- Rear cover of a small robot's electronics housing. Students push it with a finger, and the 1.5 kg robot falls on it.
- Datum: seam with the housing's base x = 0, rearward positive; y = 0 in the middle, left positive; z from the torso floor.
- Base edge: 84 mm wide, z = -12.5 to 72.2, with a trough 52 mm wide down to z = 63. Screw pilots at y = ±34, z = -4 and 65, for 2 x 6 mm tapping screws with 3.8 mm heads.
- Panel board: 48 x 24 mm, upright, rear face at x = 5, centre z = 48.8, holes at y = ±20.5, z = 56.8.
- On its top edge: USB Micro-B port at y = -12, x = 6.3; button at y = 12, x = 8.7; lamp at y = 0, x = 7. On its rear face: buzzer at y = 8, z = 46.3.
- Port, button and lamp must be usable from above, and not be hit in a fall.
- Leads bulge up to 10 mm past the seam.
- 1,000 a year.

The back is the face that gets hit, so it stays free of controls. The trough continues from the base into the lid, and port, button and lamp open upward in its floor. Port and button end at least 10 mm ahead of the back. Only four 1.6 mm sound holes go through the flat rear wall.

The lid is moulded in ABS, with 1.6 mm walls and 3° of taper from the seam. It is 23 mm deep, which leaves room for the leads and the board. A slide from above forms the three openings; the port's is 11.6 x 9.2 mm, to admit the plug's body. A Micro-B body may be 10.6 x 8.5 mm: an opening of 11.6 x 7.4 mm would suit only slim plugs, and a body 1.1 mm too thick for it would stop on the trough's floor. The 9.2 mm lie about the port's middle, clear the thickest body by 0.35 mm on each side, and still leave 1.7 mm of floor at the seam.

Two posts from the rear wall carry the board, with pilots 9 mm deep.

Plain screws through the lid's 12 to 14 mm of depth there would be long. Instead four wells, 4.6 mm wide, lead the heads down to floors 1.6 mm from the seam, so 6 mm screws still get 4.4 mm of thread in the base. A shallow crease crosses the back.

The part in build123d (millimetres):

```python
"""Backpack lid. Here x runs forward, with the seam at x = -60; y and z are as in the brief.
The leg's lengths only add up to WAIST_Z, the height of the torso floor."""

import functools
import math
from build123d import *

SHEET = 1.2
WALL = 1.6
DRAFT = 1
RIB_DRAFT = 0.6
SHELL_DRAFT = 3
CLEAR = 2.4
PILOT = 1.6
BOSS = 4.4
WELL = 4.6  # takes a pan head
YOKE = 21
ROLL_HEIGHT = 32
ANKLE_OFFSET = 25
SHIN = 65
THIGH = 65
HIP_OFFSET = 43
HIP_WEB = 34
ANKLE_Z = ROLL_HEIGHT + ANKLE_OFFSET
KNEE_Z = ANKLE_Z + SHIN
HIP_Z = KNEE_Z + THIGH
HIP_ROLL_Z = HIP_Z + HIP_OFFSET
BLOCK_Z = HIP_ROLL_Z + HIP_WEB + YOKE
WAIST_Z = BLOCK_Z + YOKE
REAR = -33
PACK_X, PACK_SEAM, PACK_BACK = REAR - SHEET, -60, -83
PACK_HALF = 42
PACK_SIDE = [(PACK_X, 318), (PACK_X, 355), (-51, 377.6), (PACK_SEAM, 378.2), (-66, 377.8), (PACK_BACK, 358), (PACK_BACK, 321), (-80, 309), (-66, 293.8), (PACK_SEAM, 293.5), (-50, 294)]
TROUGH_HALF, TROUGH_Z = 26, 369
LID_SCREWS = [(y, z) for y in (-34, 34) for z in (302, 371)]
LID_CREASE_Z, CREASE_W, CREASE_DEPTH = 323, 1.2, 0.5
PANEL_X = -65
PANEL_Z = 354.8
PANEL_HOLES = [(-20.5, 8), (20.5, 8)]
PANEL_PORT, PANEL_BUTTON, PANEL_LAMP = (12, 1.3), (-12, 3.7), (0, 2)  # along the board's top edge, and above its face
PANEL_BUZZER = (-8, -2.5)
X, Y, Z = Vector(1, 0, 0), Vector(0, 1, 0), Vector(0, 0, 1)
ON_FLOOR = (Align.CENTER, Align.CENTER, Align.MIN)


def slope(angle):
    return math.tan(math.radians(angle))


def dots(places, d):
    with BuildSketch() as pattern:
        with Locations(*places):
            Circle(d / 2)
    return pattern.sketch


def post(d, height, draft=RIB_DRAFT):
    """A drafted boss or core pin: d across at z = 0, wider toward its root above."""
    with BuildPart() as pin:
        Cone(d / 2, d / 2 + height * slope(draft), height, align=ON_FLOOR)
    return pin.part


def pilot_hole(depth, d=PILOT):
    """A cored hole for a tapping screw, from its mouth at z = 0 upward."""
    return post(d + depth * slope(RIB_DRAFT), depth, -RIB_DRAFT)


def lowered(places, z):
    return [(a, b - z) for a, b in places]


@functools.cache
def backpack_form(inset=0):
    """Both halves as one body, from the waist up, with a trough between two raised cheeks."""
    reach = 30
    with BuildPart() as form:
        with BuildSketch(Plane.XZ):
            Polygon(*lowered(PACK_SIDE, WAIST_Z), align=None)
            if inset:
                offset(amount=-inset, kind=Kind.INTERSECTION)
        extrude(amount=PACK_HALF + 1, both=True)
        with BuildSketch():
            wide = PACK_HALF - inset
            flank = [(PACK_SEAM - reach, wide - reach * slope(SHELL_DRAFT)), (PACK_SEAM, wide), (PACK_SEAM + reach, wide - reach * slope(SHELL_DRAFT))]
            Polygon(*[(x, -y) for x, y in flank], *flank[::-1], align=None)
        extrude(amount=100, both=True, mode=Mode.INTERSECT)
        fillet([e for e in form.edges() if abs(e.center().Y) > TROUGH_HALF and abs(e.center().X - PACK_SEAM) > 0.1], 3 - inset)
        for step in (-reach, 0, reach):
            with BuildSketch(Plane.YZ.offset(PACK_SEAM + step)):
                with Locations((0, TROUGH_Z - WAIST_Z - inset - abs(step) * slope(SHELL_DRAFT))):
                    RectangleRounded(2 * (TROUGH_HALF + inset + abs(step) * slope(SHELL_DRAFT)), 30, 1.5 + inset, align=(Align.CENTER, Align.MIN))
        loft(ruled=True, mode=Mode.SUBTRACT)
    return form.part


def backpack_half(way, boss_d):
    """The shell on one side of the seam, with its four corner bosses."""
    seam = Plane((PACK_SEAM, 0, 0), x_dir=Y * way, z_dir=X * way)
    with BuildPart() as half:
        add(backpack_form())
        with BuildPart(mode=Mode.SUBTRACT):
            add(backpack_form(WALL))
            with Locations(*[seam.location * Pos(at) for at in lowered(LID_SCREWS, WAIST_Z)]):
                add(post(boss_d, 25, DRAFT), mode=Mode.SUBTRACT)
        split(bisect_by=seam)
    return half.part


def on_panel(*places):
    """Places on the panel board's top face, which looks at the lid's back wall."""
    return [Plane((PANEL_X, 0, PANEL_Z - WAIST_Z), x_dir=-Y, z_dir=-X).location * Pos(at) for at in places]


def panel_windows():
    """Openings in the trough for a USB Micro-B plug, the sunk button and the lamp, and the way of the slide that forms them"""
    with BuildPart() as windows:
        with BuildSketch(Plane((PANEL_X, 0, TROUGH_Z - WAIST_Z - 2.4), x_dir=-Y, z_dir=-Z)):
            with Locations(PANEL_PORT):
                RectangleRounded(11.6, 9.2, 1)  # a plug's body may be 10.6 x 8.5
            with Locations(PANEL_BUTTON):
                RectangleRounded(9, 7.6, 2.5)
            add(dots([PANEL_LAMP], 3.6))
        extrude(amount=-40, taper=-DRAFT)
    return windows.part


with BuildPart() as lid:
    add(backpack_half(-1, WELL + 2.4))
    with Locations(*[Plane((PACK_SEAM - WALL, y, z), z_dir=-X).location for y, z in lowered(LID_SCREWS, WAIST_Z)]):
        add(post(WELL, 25, DRAFT), mode=Mode.SUBTRACT)
        Cylinder(CLEAR / 2, 3 * WALL, mode=Mode.SUBTRACT)
    with BuildPart():
        with Locations(*on_panel(*PANEL_HOLES)):
            add(post(BOSS, PANEL_X - PACK_BACK))
            add(pilot_hole(9), mode=Mode.SUBTRACT)
        add(backpack_form(WALL / 2), mode=Mode.INTERSECT)
    add(panel_windows(), mode=Mode.SUBTRACT)
    with BuildSketch(*on_panel(PANEL_BUZZER)):  # sound holes
        with GridLocations(3.4, 3.4, 2, 2):
            Circle(0.8)
    extrude(amount=PANEL_X - PACK_BACK, mode=Mode.SUBTRACT)
    with Locations((PACK_BACK, 0, LID_CREASE_Z - WAIST_Z)):
        Box(2 * CREASE_DEPTH, 2 * PACK_HALF, CREASE_W, mode=Mode.SUBTRACT)

result = lid.part
```
